Sensors under a robot vacuum look for stairs by infrared light. Each lamp and each receiver sits in a black chamber of its own, and each chamber needs a pane against dust.

- Seat: a rectangular recess 3.7 x 6.7 mm and 1.8 mm deep, entered from inside. A ledge round its bottom leaves a clear opening of 2.8 x 5.8 mm.
- The pane must pass infrared and look dark from outside.
- It faces the floor about 13 mm up. It meets dust, grit and now and then a damp cloth, but carries no load.
- It must stay in place for life.
- Ten in each robot, so 600,000 a year.

With 600,000 a year and no load, the cheapest sound pane is a flat one. I cut it from dark polycarbonate sheet that passes infrared. Sheet is clear and even across the whole face, while a moulding this small would carry a gate mark close to the light's path. Polycarbonate also takes grit and cutting without cracking.

The pane measures 3.6 x 6.6 mm, 0.05 mm clear of the recess on each side, so it drops in without force. It overlaps the ledge by 0.4 mm all round, which is enough for a line of glue outside the clear opening. Its corners have a radius of 0.5 mm.

At 1 mm thick it is stiff enough to handle, and lies well inside the 1.8 mm recess. Both faces are the same, so it can't go in wrong way up.

The part in FreeCAD (millimetres):

```python
"""Drop window."""

import FreeCAD as App
import Part
from FreeCAD import Vector

PANE = (3.6, 6.6, 1)
RADIUS = 0.5

length, width, height = PANE
pane = Part.makeBox(length, width, height, Vector(-length / 2, -width / 2, 0))

# Round the four upright corners
corners = [
    e for e in pane.Edges
    if abs(e.Vertexes[0].Z - e.Vertexes[-1].Z) > height / 2
]
pane = pane.makeFillet(RADIUS, corners)

result = pane
Part.show(result)
```
